In a pool robot each scrubbing roller is turned by the wheel beside it. This part takes the power from the wheel, through the side plate, to the roller. Its axis is the roller's; x is measured outward from the robot's centre plane, in mm.

- Wheel: internal gear of 54 teeth, module 2, 20°, with its axis 38 away. Its teeth begin at x 170.
- Side plate: plain bush, 16 bore, from x 155 to 167.
- Roller end: hexagon socket, 13.0 across flats, from x 139 to 154.7.
- A fixed 8 mm axle runs right through. A clip on it, 12 across, stands at x 181.3 and keeps this part in.
- Torque with the roller jammed: 1.6 N m.
- Runs wet, with grit and no grease.
- 80,000 a year.

A centre distance of 38 inside 54 teeth of module 2 leaves 54 − 38 = 16 teeth. At 1.6 N m their force is 1.6 / 0.016 = 100 N. Over 11 mm of contact that makes 100 / (2 × 11 × 0.295) = 15 MPa at the root, which acetal bears easily. It also runs wet without grease.

Gear, journal and driver are one injection moulding, so no joint has to pass the torque. The teeth lie from x 169 to 181. Then follow a 15.8 journal for the bush and a hexagon 12.8 across flats, which slides into the roller's socket.

The bore is 8.25 at its narrowest, inside the journal, and widens both ways because two pins form it. At the hexagon's end this still leaves a 1.9 wall. A ring-shaped hollow in the gear's face keeps the walls even. The hub inside it comes up to x 181, where the clip holds it with 0.3 of play.

The part in CadQuery (millimetres):

```python
"""Brush gear. Its axis is drawn along z, which stands for the robot's x: z = 0 is the centre plane, and +z points outward."""

import math
import cadquery as cq

DRAFT = 0.6
MODULE = 2
BRUSH_TEETH = 16
BACKLASH = 0.3
GEAR_X0, GEAR_X1 = 169, 181
BRUSH_X1 = 154.7
AXLE_D = 8
HEX_AF, HEX_X0, JOURNAL_D = 12.8, 139, 15.8


def tan(degrees):
    return math.tan(math.radians(degrees))


def polar(radius, degrees):
    return radius * math.cos(math.radians(degrees)), radius * math.sin(math.radians(degrees))


def turned(points):
    """A profile of (radius, z) points revolved about the gear's axis."""
    return cq.Workplane("XZ").polyline(points).close().revolve(360, (0, 0), (0, 1))


def spur(teeth):
    """Involute teeth at 20 degrees, the first along +x; play thins each tooth."""
    pitch = MODULE * teeth / 2
    tip, root, play = pitch + MODULE, pitch - 1.25 * MODULE, BACKLASH / 2
    base = pitch * math.cos(math.radians(20))
    width = GEAR_X1 - GEAR_X0

    def half(radius):
        roll = math.acos(min(base / radius, 1))
        return math.degrees((math.pi * MODULE / 2 - play) / (2 * pitch) + tan(20) - math.radians(20) - math.tan(roll) + roll)

    # The flats of the core are the floors of the tooth gaps
    flat = root * math.cos(math.radians(180 / teeth - half(root)))
    body = (
        cq.Workplane("XY", origin=(0, 0, GEAR_X0))
        .polygon(teeth, 2 * flat / math.cos(math.pi / teeth))
        .extrude(width, taper=DRAFT)
    )

    # Each tooth starts inside the core
    rise, fall = ([polar(r, s * half(r)) for r in (root - 1.5, base, (base + tip) / 2, tip)] for s in (-1, 1))
    tooth = (
        cq.Workplane("XY", origin=(0, 0, GEAR_X0))
        .moveTo(*rise[0])
        .lineTo(*rise[1])
        .threePointArc(rise[2], rise[3])
        .lineTo(*fall[3])
        .threePointArc(fall[2], fall[1])
        .lineTo(*fall[0])
        .close()
        .extrude(width, taper=DRAFT)
    )
    for k in range(teeth):
        body = body.union(tooth.rotate((0, 0, 0), (0, 0, 1), 360 * k / teeth))
    return body


journal = turned([
    (0, BRUSH_X1),
    (JOURNAL_D / 2 - (GEAR_X0 - BRUSH_X1) * tan(0.52), BRUSH_X1),
    (JOURNAL_D / 2, GEAR_X0),
    (0, GEAR_X0),
])

hexagon = (
    cq.Workplane(cq.Plane(origin=(0, 0, BRUSH_X1), xDir=(1, 0, 0), normal=(0, 0, -1)))
    .polygon(6, 2 * HEX_AF / math.sqrt(3))
    .extrude(BRUSH_X1 - HEX_X0, taper=DRAFT)
)

# Ring-shaped recess in the outer face, around the hub
floor = GEAR_X0 + 3
recess = turned([
    (13.4 / 2, GEAR_X1),
    (13.4 / 2 + (GEAR_X1 - floor) * tan(1), floor),
    (22 / 2 - (GEAR_X1 - floor) * tan(1), floor),
    (22 / 2, GEAR_X1),
])

# Axle bore, narrowest at the middle and widening toward both ends
middle, bore_r = GEAR_X0 - 6, (AXLE_D + 0.25) / 2
bore = turned([
    (0, HEX_X0),
    (bore_r + (middle - HEX_X0) * tan(0.52), HEX_X0),
    (bore_r, middle),
    (bore_r + (GEAR_X1 - middle) * tan(0.52), GEAR_X1),
    (0, GEAR_X1),
])

result = spur(BRUSH_TEETH).union(journal).union(hexagon).cut(recess).cut(bore)
```
